The end play of a gearbox's slow shaft is set by what lies between the case and its two side covers. This part is the fine step of that adjustment; a 0.2 mm leaf for the coarse step already exists.
- End play wanted: 0 to 0.05 mm.
- Joint: the cover is 209 mm square with 14 mm corner radii. Its spigot is 185.9 mm across, on the same centre, and enters a 186 mm opening in the case.
- Eight 3/8 in screws pass through on a 206.4 mm circle, the first at 22.5° from the horizontal. Each clamps with about 25 kN.
- The joint lies partly below the oil, up to 95 °C, and is laid with a film of sealant.
- Fitters add or remove pieces by hand.
- Four per gearbox at nominal sizes, so 6,000 a year.

To hit a 0.05 mm window, the step can't be coarser than the window, so the leaf is 0.05 mm thick. It must not squeeze out: eight screws at 25 kN press on roughly 15,500 mm², or 13 MPa. Polyester film carries that, resists gear oil and comes in even gauges. Paper would settle and let the end play change.

The leaf follows the cover's full outline, so the joint is supported right to its edge. The bore is 186.5 mm, 0.3 mm clear of the spigot all round, and the screw holes are 10.5 mm. The narrowest web, between a hole and the outer edge, is 3.9 mm, enough to cut and handle without tearing.

At 6,000 a year a steel-rule die cuts outline, bore and holes in one stroke.

The model, in build123d:

```python
"""Cover shim."""

from build123d import *

INCH = 25.4
SCREW_CLEAR = 10.5
THIN_LEAF = 0.05
OPENING_D = 186
END_CIRCLE = (4 * INCH, 4, 45)  # screws of other joints on the gearbox; the shim doesn't use them
COVER_W = 209
COVER_R = 14
COVER_CIRCLE = (8.125 * INCH, 8, 22.5)  # diameter, screws, first angle
COVER_SCREWS, END_SCREWS = [[(p.position.X, p.position.Y) for p in PolarLocations(d / 2, n, first)] for d, n, first in (COVER_CIRCLE, END_CIRCLE)]


def gasket(width, corner, bore, screws, thickness):
    with BuildPart() as sheet:
        with BuildSketch():
            RectangleRounded(width, width, corner)
            Circle(bore / 2, mode=Mode.SUBTRACT)
            with Locations(*screws):
                Circle(SCREW_CLEAR / 2, mode=Mode.SUBTRACT)
        extrude(amount=thickness)
    return sheet.part


COVER_GASKET = (COVER_W, COVER_R, OPENING_D + 0.5, COVER_SCREWS)

result = gasket(*COVER_GASKET, THIN_LEAF)
```
